- Holds a toy car's speaker box and lamp boards above its deck, at the front.
- Datum: deck surface, under the middle of the bracket's front edge; y back, z up.
- Deck: M3 nuts at x ±11.5, y 16.
- Speaker box: 36.1 mm wide, comes in from above and leans back 21.5 degrees. On each side it has 1.9 mm pegs, 0.8 mm proud, at y 5.5, z 34.9 and y 9.2, z 44.2.
- Two lamp boards, 42 mm wide, stand upright at y 0, with 2.2 mm holes at x ±17.3, z 6.7 and 24.3.
- A circuit board's tongue, 16 mm wide, passes over the deck from y 8.5 backward, with its underside at z 5.
- The car may be lifted by its head: 10.8 N, which acts near the car's middle, at about y 78.
- Yearly number: 10,000. Dry rooms.

The box's pegs call for two springy cheeks, and ABS bends enough for that. I mould cheeks and floor as one piece, with slides for the outsides and the holes.

The cheeks stand 36 mm apart at the front and rise to z 50. A bevel at their top lets the pegs push each cheek out by 0.8 mm until they drop into 2.1 mm holes. At the lower peg, 32 mm above the floor, the strain at the root is at most 1.5 x 4 x 0.8 / 32² = 0.5%, which ABS takes. The lamp boards then screw into bosses across the front, and tie the cheeks so that they can't open again.

Each cheek is 4 mm thick at its front flange and around the peg holes, and 2.4 mm elsewhere. The floor is 3 mm thick, which leaves 2 mm under the tongue. Its screws lie outside the tongue, so their heads clear it. A straight pull loads each peg with 10.8 / 4 = 2.7 N, about 1 MPa in shear. A hand that holds the car level by the box loads them far more: the weight acts about 71 mm behind the pegs, which stand 10 mm apart on each side, and adds 10.8 x 71 / (2 x 10) = 38 N. That makes at most 41 N on a peg, or 14.5 MPa. ABS that yields at 40 MPa takes about 23 MPa in shear, so the pegs hold, with a margin of 1.6.

The model, in CadQuery:

```python
"""Head bracket. Two cheeks on a floor; the origin lies under the middle of the floor's front edge."""

import math
import cadquery as cq

SIDES = (1, -1)
M3_CLEAR = 3.4
TAP_PILOT = 1.6
STANDOFF_L = 30
DRAFT, LEAST_DRAFT = 1, 0.5
BAR_TOP = 82
DECK_Z, DECK_T = BAR_TOP + STANDOFF_L, 4
DECK_TOP = DECK_Z + DECK_T
HEAD_FRONT, HEAD_REAR = -78.5, -55.5
CHEEK_IN, CHEEK_T, CHEEK_BOTTOM, CHEEK_TOP, CHEEK_SEAM = 18, 4, 117, 166, 140
THROAT_Y, THROAT_BOTTOM, THROAT_TOP, ARM_END = -65.5, 130, 154.5, -53.5
CHEEK_HOLES, CHEEK_HOLE_D = [(-74, 125), (-64, 124), (-74, 136)], 2.1
CHEEK_WALL, CHEEK_BEVEL = 2.4, 3.5  # the cheeks are thinner behind their front flange
HEAD_FLOOR_T, HEAD_SCREW_X, HEAD_SCREW_Y = 3, 11.5, -62.5  # the screws come out past the control board's tongue
BOX_EDGE_Y, BOX_EDGE_Z, BOX_TILT = -76.3, 149.5, 21.5  # lower edge of the face, which leans back
BOX_PEGS = [(2.5, 2.6), (12.5, 2.6)]  # up the face, and behind it
LAMP_Z, LAMP_GAP = 131.5, 5
LAMP_SCREW = (17.3, 6.3)


def shifted(points, x, y):
    return [(x + u, y + v) for u, v in points]


def tan(degrees):
    return math.tan(math.radians(degrees))


def turned(x, y, degrees):
    c, s = math.cos(math.radians(degrees)), math.sin(math.radians(degrees))
    return x * c - y * s, x * s + y * c


def slab(w, h, radius=0, x=0, y=0):
    """The section of a rectangle about x, y, for along_y()."""
    def section(grow):
        sketch = cq.Sketch().rect(w + 2 * grow, h + 2 * grow)
        if radius:
            sketch = sketch.vertices().fillet(radius + grow).reset()
        return sketch.moved(cq.Location((x, y, 0)))
    return section


HEAD_SCREWS = [(side * HEAD_SCREW_X, HEAD_SCREW_Y) for side in SIDES]


def along_y(section, y0, y1, draft=LEAST_DRAFT):
    """A prism from y0 to y1 that narrows by the draft; section(grow) gives its outline in x and z."""
    length = y1 - y0
    end = section(-length * tan(draft)).moved(cq.Location((0, 0, -length)))
    return cq.Workplane("XZ", origin=(0, y0, 0)).placeSketch(section(0), end).loft(ruled=True)


BOX_PLANE = cq.Plane((0, BOX_EDGE_Y, BOX_EDGE_Z), xDir=(-1, 0, 0), normal=(0, *turned(1, 0, -BOX_TILT)))
PEG_HOLES = [BOX_PLANE.toWorldCoords((0, up, back)).toTuple()[1:] for up, back in BOX_PEGS]
LAMP_SCREWS = [(side * LAMP_SCREW[0], LAMP_Z + way * (LAMP_GAP / 2 + LAMP_SCREW[1])) for way in SIDES for side in SIDES]


def in_head(points):
    """Points (y, z) of the car, as they lie in the head bracket."""
    return shifted(points, -HEAD_FRONT, -DECK_TOP)


def head_bracket_blank():
    """The bracket without what the mould's side cores form; all tapers toward the rear."""
    depth, reach, lean = HEAD_REAR - HEAD_FRONT, ARM_END - HEAD_FRONT, tan(LEAST_DRAFT)
    cheek = in_head([(HEAD_FRONT, CHEEK_BOTTOM), (HEAD_REAR, CHEEK_BOTTOM + depth * lean), (HEAD_REAR, THROAT_BOTTOM - depth * lean), (THROAT_Y, THROAT_BOTTOM),
                     (THROAT_Y, THROAT_TOP), (ARM_END, THROAT_TOP + depth * lean), (ARM_END, CHEEK_TOP - depth * lean),
                     (HEAD_FRONT + CHEEK_BEVEL, CHEEK_TOP), (HEAD_FRONT, CHEEK_TOP - CHEEK_BEVEL)])
    out, top = CHEEK_IN + CHEEK_T, CHEEK_TOP - DECK_TOP
    tall = 3 * top

    def lead_in(grow):
        """A trapezoid that widens upward by 1 in 2 on each side."""
        low, high = top - 3 - grow, top + 1 + grow
        x_low, x_high = [CHEEK_IN - 0.5 + (z - (top - 3)) / 2 + grow * math.hypot(1, 0.5) for z in (low, high)]
        return cq.Sketch().polygon([(x_high, high), (x_low, low), (-x_low, low), (-x_high, high), (x_high, high)])

    # leaves a pad for the speaker box and its pegs
    (y0, z0), (y1, z1) = in_head(PEG_HOLES)
    pad = (
        cq.Workplane("YZ", origin=(-out, 0, 0))
        .polyline([(-4, z0 - 3.4), (y0 + 2.4, z0 - 3.2), (y1 + 3.2, z1), (y1 + 3.2, tall / 2), (-4, tall / 2)])
        .close()
        .extrude(2 * out)
        .edges("|X")
        .filter(lambda e: e.Center().y > 0 and e.Center().z < top)
        .fillet(3)
    )
    relief = along_y(slab(2 * (out - CHEEK_WALL), tall), CHEEK_WALL, reach, -LEAST_DRAFT).cut(pad)

    blank = (
        cq.Workplane("YZ", origin=(-out, 0, 0))
        .polyline(cheek)
        .close()
        .extrude(2 * out)
        .edges("|X")
        .edges(">Y")
        .fillet(4.5)
        .edges("|X")
        .filter(lambda e: abs(e.Center().y - depth) < 0.01)
        .fillet(2)
        .cut(along_y(slab(2 * CHEEK_IN, tall), 0, reach, -LEAST_DRAFT))
        .cut(relief)
        .cut(along_y(lead_in, 0, reach, -LEAST_DRAFT))  # the box's pegs spread the cheeks on it
    )
    floor = along_y(slab(2 * (out - 1.5), 2 * HEAD_FLOOR_T), 0, depth)
    below = cq.Workplane("XY").box(4 * out, 4 * reach, 10).translate((0, 0, -5))
    blank = blank.union(floor.cut(below))

    lamp_screws = shifted(LAMP_SCREWS, 0, -DECK_TOP)
    for x, z in lamp_screws:  # bosses for the lamp boards
        blank = blank.union(along_y(slab(6.4, 4.4, 2, x + math.copysign(1, x), z), 0, 7, DRAFT))
    return blank.cut(cq.Workplane("XZ").pushPoints(lamp_screws).circle(TAP_PILOT / 2).extrude(-5.5))


out = CHEEK_IN + CHEEK_T
bracket = head_bracket_blank()
for side in SIDES:
    seam = cq.Workplane("XY").box(0.8, 2 * (HEAD_REAR - HEAD_FRONT), 0.6)
    bracket = bracket.cut(seam.translate((side * out, 0, CHEEK_SEAM - DECK_TOP)))
    for holes, depth in ((CHEEK_HOLES, CHEEK_WALL / 2), (PEG_HOLES, CHEEK_T)):
        bracket = bracket.cut(
            cq.Workplane("YZ", origin=(side * out, 0, 0))
            .pushPoints(in_head(holes))
            .circle(CHEEK_HOLE_D / 2)
            .extrude(-side * depth)
        )
bracket = bracket.cut(
    cq.Workplane("XY").pushPoints(shifted(HEAD_SCREWS, 0, -HEAD_FRONT)).circle(M3_CLEAR / 2).extrude(HEAD_FLOOR_T)
)

result = bracket
```
